In a toy car's drive, this compound gear takes the motor's motion and passes it on at a third of the speed. It turns freely on a fixed 1 mm steel pin between a boss at z = 8.6 mm and a roof at z = 13.15 mm, in a well 12 mm across. The driving pinion has 9 teeth of module 0.4, is acetal, spans z = 9.9 to 12.9 and sits 7.2 mm away. The driven wheel has 27 teeth, is also acetal, spans z = 9.05 to 10.65 and is likewise 7.2 mm away. Nine-tooth pinions are shifted out by 0.4 module and their wheels in by as much. The motor stalls at 0.45 mN m and runs at 13,000 rpm, greased. Two per car make 400,000 a year.

A third of the speed from 9 teeth needs a 27-tooth wheel, and the next 7.2 mm centre distance to a 27-tooth wheel leaves a 9-tooth pinion. Both mates are acetal, so this one is PA6: unlike plastics wear each other less. At this volume it is injection moulded.

The wheel is 1.6 mm wide, from z = 11.2, above the driven wheel. The pinion runs down to z = 8.8 and covers the driven wheel's full face. At stall it carries about 0.45 × 3 × 0.9 / 1.8 = 0.7 N, or some 3.5 MPa at the tooth's root.

The 1.1 mm bore turns freely on the pin and leaves 0.8 mm of wall under the pinion's teeth. A raised ring, 2.8 mm across and 0.15 mm high, meets the roof instead of the whole face. There is 0.2 mm of play at each end. The gate lies in a dimple beside the ring, where its stub can't rub.

The model, in CadQuery:

```python
"""First gear."""

import math
import cadquery as cq

thin = 1.1                      # walls of inner pieces
gap = 0.1
dimple_d, dimple_depth = 1.3, 0.5       # sinks a gate's vestige under a face that runs
module, shift, backlash = 0.4, 0.4, 0.05
first_teeth = (27, 9)
can_l = 15
case_y = can_l / 2 + thin
end_play = 0.2
thrust_d = 2.8
thrust_h = 0.15
gear_gate_r = 2.2
gear_pin_d = 1
gear_w = 1.6
outer_plane = 11.2


def polar(r, angle):
    return r * math.cos(math.radians(angle)), r * math.sin(math.radians(angle))


def tip_r(teeth):
    """Pinions are shifted outward and wheels inward; the teeth are long, so that they stay in mesh with all play taken up."""
    return module * (teeth / 2 + (0.9 + shift if teeth < 17 else 1.1 - shift))


def dimple(r, face):
    """The pocket for a pin gate, in a face that looks along +z."""
    mouth_r = dimple_d / 2 + dimple_depth * math.tan(math.radians(10))
    return cq.Solid.makeCone(dimple_d / 2, mouth_r, dimple_depth, pnt=cq.Vector(r, 0, face - dimple_depth))


def teeth(count, z0, z1):
    """A ring of involute teeth, one of them on the x axis."""
    pitch_r, moved = module * count / 2, shift if count < 17 else -shift
    base, root, tip = pitch_r * math.cos(math.radians(20)), pitch_r - module * ((1.45 if count < 17 else 1.2) - moved), tip_r(count)
    involute = lambda r: math.tan(a := math.acos(min(base / r, 1))) - a
    thickness = module * (math.pi / 2 + 2 * moved * math.tan(math.radians(20))) - backlash
    half = lambda r: math.degrees(thickness / 2 / pitch_r + involute(pitch_r) - involute(r))
    middle = (base + tip) / 2
    ring = cq.Workplane("XY", origin=(0, 0, z0)).moveTo(*polar(base, -half(base)))
    for k in range(count):
        a, b = 360 * k / count, 360 * (k + 1) / count
        ring = (
            ring.threePointArc(polar(middle, a - half(middle)), polar(tip, a - half(tip)))
            .lineTo(*polar(tip, a + half(tip)))
            .threePointArc(polar(middle, a + half(middle)), polar(base, a + half(base)))
            .lineTo(*polar(root, a + half(base)))
            .lineTo(*polar(root, b - half(base)))
        )
        if k < count - 1:
            ring = ring.lineTo(*polar(base, b - half(base)))
    return ring.close().extrude(z1 - z0)


counts = first_teeth
pinion_end = case_y + end_play
plane = outer_plane
bore_d, lead = gear_pin_d + gap, 0.1

gear = (
    teeth(counts[0], plane, plane + gear_w)
    .union(teeth(counts[1], pinion_end, plane))
    .faces(">Z").workplane(origin=(0, 0, 0))
    .circle(thrust_d / 2).extrude(thrust_h)
    .faces("<Z").workplane(origin=(0, 0, 0))
    .cskHole(bore_d, bore_d + 2 * lead, 90)
    .cut(cq.Workplane(obj=dimple(gear_gate_r, plane + gear_w)))
)

result = gear
```
